- Joins a gripper to the standard tool face of a robot arm.
- Datum: the tool axis.
- Arm side: recess 31.5 mm across and 6 mm deep, four M6 threads, 11 mm deep, on a 50 mm circle at 0, 90, 180 and 270°.
- In between lies a camera bracket, 4.76 mm thick, with a 31.9 mm centre hole. It is clamped by the same screws.
- Gripper side: the motor's plate, 68 mm across, lies flat on this part. It has a spigot 23.96 mm across and 2 mm long, and four M3 clearance holes at ±26 and ±13 mm.
- The gripper, under 1 kg, must sit true to the axis and come off without disturbing the camera.
- Humid air.
- Make 20 a year.

The gripper has to be centred on the arm through a loose plate, so this part has its own spigot: 31.46 mm across and 8.76 mm long. It passes the bracket and enters the recess by 4 mm. A 24 mm bore takes the motor plate's spigot. Both are turned about one axis, which keeps the gripper true.

The disc is 68 mm across and 6 mm thick. Its M6 screws are countersunk, because the motor plate lies right over them. The heads take 3.4 mm and leave 2.6 mm to clamp.

Four M3 threads go right through the disc, between the M6 heads. With only those undone the gripper comes off, while the M6 screws still hold the camera bracket.

It is turned from 6061, then drilled and tapped.

CAD program (FreeCAD, mm):

```python
"""Adapter."""

import math

import FreeCAD as App
import Part
from FreeCAD import Vector

LUG_T = 4.76
CLEAR = {2: 2.4, 2.5: 2.9, 3: 3.4, 4: 4.5, 5: 5.5, 6: 6.6, 8: 9, 10: 11}
SUNK_HEAD = 2.24  # ISO 10642 head, in diameters
TOOL_PCD = 50
TOOL_RECESS = 31.5
ADAPTER_R = 34
ADAPTER_T = 6
ADAPTER_BORE = 12
MOTOR_PLATE_PITCH = (52, 26)


def polar(r, turn):
    return r * math.cos(math.radians(turn)), r * math.sin(math.radians(turn))


def circle_of(pcd, count, first=0):
    return [polar(pcd / 2, first + 360 * k / count) for k in range(count)]


def square_of(pitch, across=None):
    return [(a * pitch / 2, b * (across or pitch) / 2) for a in (-1, 1) for b in (-1, 1)]


def level(points, z):
    return [Vector(x, y, z) for x, y in points]


def sunk(points, m, depth):
    r, wide = CLEAR[m] / 2, SUNK_HEAD * m / 2
    tool = turn_profile([(0, 0.6), (wide, 0.6), (wide, 0), (r, r - wide), (r, -depth - 0.3), (0, -depth - 0.3)])
    return [tool.translated(p) for p in points]


def tapped(points, m, depth):
    tool = Part.makeCylinder(m / 2, depth + 0.9, Vector(0, 0, -depth - 0.3))
    return [tool.translated(p) for p in points]


def broken(points):
    """Corners given as (u, v, c) become chamfers of c."""
    out = []
    for k, p in enumerate(points):
        if len(p) == 2:
            out.append(p)
            continue
        for q in (points[k - 1], points[(k + 1) % len(points)]):
            share = p[2] / math.hypot(q[0] - p[0], q[1] - p[1])
            out.append((p[0] + (q[0] - p[0]) * share, p[1] + (q[1] - p[1]) * share))
    return out


def turn_profile(points):
    """Revolves (radius, z) or (radius, z, chamfer) about z."""
    corners = [Vector(r, 0, z) for r, z in broken(points)]
    face = Part.Face(Part.makePolygon(corners + corners[:1]))
    return face.revolve(Vector(0, 0, 0), Vector(0, 0, 1), 360)


TOOL_POINTS = circle_of(TOOL_PCD, 4)
ADAPTER = [
    (ADAPTER_BORE, -LUG_T - 4, 0.5),
    (TOOL_RECESS / 2 - 0.02, -LUG_T - 4, 0.5),
    (TOOL_RECESS / 2 - 0.02, 0),
    (ADAPTER_R, 0, 0.5),
    (ADAPTER_R, ADAPTER_T, 0.5),
    (ADAPTER_BORE, ADAPTER_T, 0.5),
]
ADAPTER_HOLES = sunk(level(TOOL_POINTS, ADAPTER_T), 6, ADAPTER_T) + tapped(level(square_of(*MOTOR_PLATE_PITCH), ADAPTER_T), 3, ADAPTER_T)

piece = turn_profile(ADAPTER)
for hole in ADAPTER_HOLES:
    piece = piece.cut(hole)

result = piece
Part.show(result)
```
